- The cover closes the back of a robot's elbow, through which the forearm's motor and cables are fitted.
- Datum: the point of the housing's flat back face nearest the elbow axis, which lies 53 mm in front of it.
- The opening runs from 31 mm below the datum to 102 mm above. It is 98 mm wide, narrowing to 76 mm near the top, with at least 10 mm of flat land round it.
- Gasket: 0.8 mm.
- A loop of 8 mm cable moves behind the opening as the forearm turns. Leave it 20 mm of depth over the middle.
- The elbow swings between two cheeks 126 mm apart, and the floor between them comes within 129 mm of the elbow axis.
- IP67, wash-down.
- 3,000 a year.

The cable wants depth and the swing forbids it at the corners, so the shape is a compromise between the two.

I make the cover 120 mm wide, 3 mm clear of each cheek, and 155 mm tall. At 24 mm high with a 2.5 mm wall it leaves 22 mm for the cable loop in the middle. With plain 14 degree sides, its upper outer corner would stand √(77.8² + 107²) = 132 mm from the elbow axis and strike the floor at 129. A 13 mm bevel with rounded creases brings the corner to 127.5 mm, 1.5 mm clear, which is still to be checked on the first castings. A height of 28 mm would give the cable 26 mm, but leave the corner only 0.3 mm clear. That is too little for a series: the cover can shift 0.25 mm in its 4.5 mm screw holes, and castings and paint vary by more than the rest, so some elbows would strike.

Die-cast A380 gives this form directly, and the generous slope helps release. The rim is faced, and six M4 screws hold it through notches 5 mm above the rim.

The part in FreeCAD (millimetres):

```python
"""Elbow cover."""

import math
import FreeCAD as App
import Part
from FreeCAD import Vector

Z = Vector(0, 0, 1)
POCKET_DRAFT = 2
CLEAR = 4.5
HEAD = 7  # ISO 4762

# The cover's rim is on z = 0. An outline is a run of corner circles (x, y, r), anticlockwise.
CORNERS = ((25, 89, 24), (-25, 89, 24), (-36, 42, 24), (-36, -18, 24), (36, -18, 24), (36, 42, 24))
HEIGHT = 24
BEVEL = 13
SCREWS = ((34, 108), (-34, 108), (-58, 40), (-44, -36), (44, -36), (58, 40))
SCREW = 4
WALL = 2.5
SEAT = 5
SLOPE = 14


def wall_line(steps, foot, out):
    """The wall's section through (inset, z, rounding) steps, ending where the end face begins."""
    points = [foot - out * inset + Z * z for inset, z, _ in steps]
    points.append(points[-1] - out)
    edges = []
    start = points[0]
    for k in range(1, len(steps)):
        corner, r = points[k], steps[k][2]
        if not r:
            edges.append(Part.LineSegment(start, corner).toShape())
            start = corner
            continue
        back = (points[k - 1] - corner).normalize()
        ahead = (points[k + 1] - corner).normalize()
        half = back.getAngle(ahead) / 2
        reach = r / math.tan(half)
        middle = corner + (back + ahead).normalize() * (r / math.sin(half) - r)
        edges.append(Part.LineSegment(start, corner + back * reach).toShape())
        start = corner + ahead * reach
        edges.append(Part.Arc(corner + back * reach, middle, start).toShape())
    return Part.Wire(edges)


def prism(corners, steps):
    """A body inside a taut line round corner circles, its walls following (inset, z, rounding) steps."""
    circles = [(Vector(x, y, 0), r) for x, y, r in corners]
    normals = []
    for (a, ra), (b, rb) in zip(circles, circles[1:] + circles[:1]):
        turn = App.Rotation(Z, -math.degrees(math.acos((ra - rb) / (b - a).Length)))
        normals.append(turn.multVec((b - a).normalize()))
    faces = []
    for k, (centre, r) in enumerate(circles):
        before, after = normals[k - 1], normals[k]
        sweep_angle = math.degrees(math.atan2(before.cross(after).z, before.dot(after))) % 360
        following, following_r = circles[(k + 1) % len(circles)]
        faces += wall_line(steps, centre + before * r, before).revolve(centre, Z, sweep_angle).Faces
        side = following + after * following_r - centre - after * r
        faces += wall_line(steps, centre + after * r, after).extrude(side).Faces
    ends = []
    for z in (steps[0][1], steps[-1][1]):
        rim = [e for f in faces for e in f.Edges if all(abs(v.Z - z) < 1e-6 for v in e.Vertexes)]
        ends.append(Part.Face(Part.Wire(Part.sortEdges(rim)[0])))
    skin = Part.makeCompound(faces + ends)
    skin.sewShape()
    return Part.makeSolid(skin.Shells[0])


def rim_screws():
    """Each rim screw's place, and the way from there to the cover's edge."""
    centres = [Vector(x, y, 0) for x, y, _ in CORNERS]
    line = Part.makePolygon(centres + centres[:1])
    screws = []
    for x, y in SCREWS:
        near = Vector(x, y, 0)
        foot = line.distToShape(Part.Vertex(near))[1][0][0]
        way = (near - foot).normalize()
        spot = foot + way * (CORNERS[0][2] - SCREW / 2 - 3.5)
        screws.append((Vector(round(spot.x, 1), round(spot.y, 1), 0), way))
    return screws


def rim_lugs(r, steps):
    """A tongue round each rim screw, running out past the edge."""
    lugs = []
    for spot, way in rim_screws():
        end = spot + way * 12
        lugs.append(prism(((spot.x, spot.y, r), (end.x, end.y, r + 1)), steps))
    return lugs


def dome(wall, bottom):
    """The outside of a cover, or with wall its inside."""
    angle = math.radians(SLOPE)
    slope = math.tan(angle)
    top = HEIGHT - wall
    inset = wall + top * slope
    bevel = BEVEL - 0.6 * wall
    edge = BEVEL * 0.7 - wall * 0.6
    return prism(CORNERS, [
        (wall + bottom * slope, bottom, 0),
        (inset - bevel * math.sin(angle), top - bevel * math.cos(angle), edge),
        (inset + bevel, top, edge),
    ])


# The outer body of a die-cast cover, with its screw notches, and the room inside it
notch, top = HEAD / 2 + 0.7, HEIGHT + 1
draft = math.tan(math.radians(POCKET_DRAFT))
mouth = notch + (top - SEAT) * draft
outer = dome(0, 0).cut(rim_lugs(mouth, [(0, top, 0), (mouth - notch, SEAT, 0.6)]))
room = dome(WALL, -2).cut(rim_lugs(notch + WALL - 0.5, [(0, -3, 0), (-(HEIGHT + 3) * draft, HEIGHT, 0)]))

holes = [Part.makeCylinder(CLEAR / 2, SEAT + 2, spot - Z) for spot, _ in rim_screws()]

result = outer.cut(room).cut(holes)
Part.show(result)
```
